- One sheet of the 38 mm stack that carries a motor's magnets and closes their flux behind them.
- Shaft: 16.05 mm across, with a keyway 5 wide and 1.2 deep. The keyway's middle is the angle datum.
- Magnets: ten in a row, each 32° wide, with an inner radius of 12.3 mm. There are two rows, one on each half of the stack, and they must stand 3° apart.
- A ring lies on each end of the stack. It has a recess 22.4 across and 0.3 deep for anything that stands proud.
- Peak torque is 3.82 N m over the whole stack; speed is up to 5,000 rpm.
- 3,800,000 sheets a year. One tool must serve both halves.

Nearly four million sheets a year, all from one tool, means a progressive die. The steel is M400-50A, 0.5 mm thick, so 76 sheets make the stack.

The outside is 24.6 mm, to suit the magnets. Ten nibs, 0.7 mm wide and 0.6 mm high, stand in the 0.86 mm gaps between them. They space the magnets and back up the glue against torque.

The 16 mm bore presses on the shaft, and a tab 4.95 mm wide and 1 mm high enters the keyway. If the press fit carried nothing, each tab would see 3.82 / 76 / 0.0074 = 6.8 N. On 0.36 mm of straight flank that is about 38 MPa.

The pole pattern is turned 1.5° from the tab. Half of the stack is simply turned over, which puts the two rows 3° apart without a second sheet.

Four half-sheared pegs at radius 10.2 mm lock the sheets together as they leave the die. They stand 0.25 mm proud. If every sheet had them, each would lock to the one before it, and nothing would part one half-stack from the next. So on the first of every 38 sheets a switched punch in the die pierces the four places right through. The next sheet's pegs end inside those holes, 0.25 mm short of the far face. The pierced sheet lies against the end ring, so no peg reaches the ring's recess. The program builds it as `first_sheet`, and the other 37 as `result`.

CAD program (CadQuery, mm):

```python
"""Rotor lamination. The tab's middle, on +Y, is the angle datum. One nib stands half the stagger off it, so half of the stack is simply turned over."""

import math
import cadquery as cq

SHEET_T = 0.5
ROOT_R = 0.25
INTERLOCK_D, INTERLOCK_H = 1.2, 0.25
POLES = 10
CORE_D = 24.6
STAGGER = 3
NIB_W = 0.7
NIB_H = 0.6
TAB_W = 4.95
TAB_H = 1
ROTOR_INTERLOCK_R = 10.2
SEAT_D = 16
UP = (True, True, False)


def polar(radius, angle):
    return radius * math.cos(math.radians(angle)), radius * math.sin(math.radians(angle))


QUARTERS = (0, 90, 180, 270)


def interlocked(sheet, places):
    """A sheet with half-sheared pegs, which the die presses into the pits of the sheet before it."""
    spots = cq.Workplane("XY").pushPoints(places).circle(INTERLOCK_D / 2)
    pegs = spots.extrude(SHEET_T + INTERLOCK_H)
    pits = cq.Workplane("XY").pushPoints(places).circle(INTERLOCK_D / 2).extrude(INTERLOCK_H)
    return sheet.union(pegs).cut(pits)


ROTOR_INTERLOCKS = [polar(ROTOR_INTERLOCK_R, 45 + a) for a in QUARTERS]

# nibs space the magnets and take their torque
nibs = (
    cq.Workplane("XY")
    .polarArray(CORE_D / 2, 180 / POLES + STAGGER / 2, 360, POLES)
    .box(2 * NIB_H, NIB_W, SHEET_T, centered=UP)
    .edges("|Z")
    .fillet(ROOT_R)
)
seat = cq.Workplane("XY").circle(SEAT_D / 2).extrude(SHEET_T)
tab = (
    cq.Workplane("XY")
    .center(0, SEAT_D / 2)
    .box(TAB_W, 2 * TAB_H, SHEET_T, centered=UP)
    .edges("|Z")
    .fillet(ROOT_R)
)
sheet = cq.Workplane("XY").circle(CORE_D / 2).extrude(SHEET_T).union(nibs).cut(seat).union(tab)

result = interlocked(sheet, ROTOR_INTERLOCKS)
```
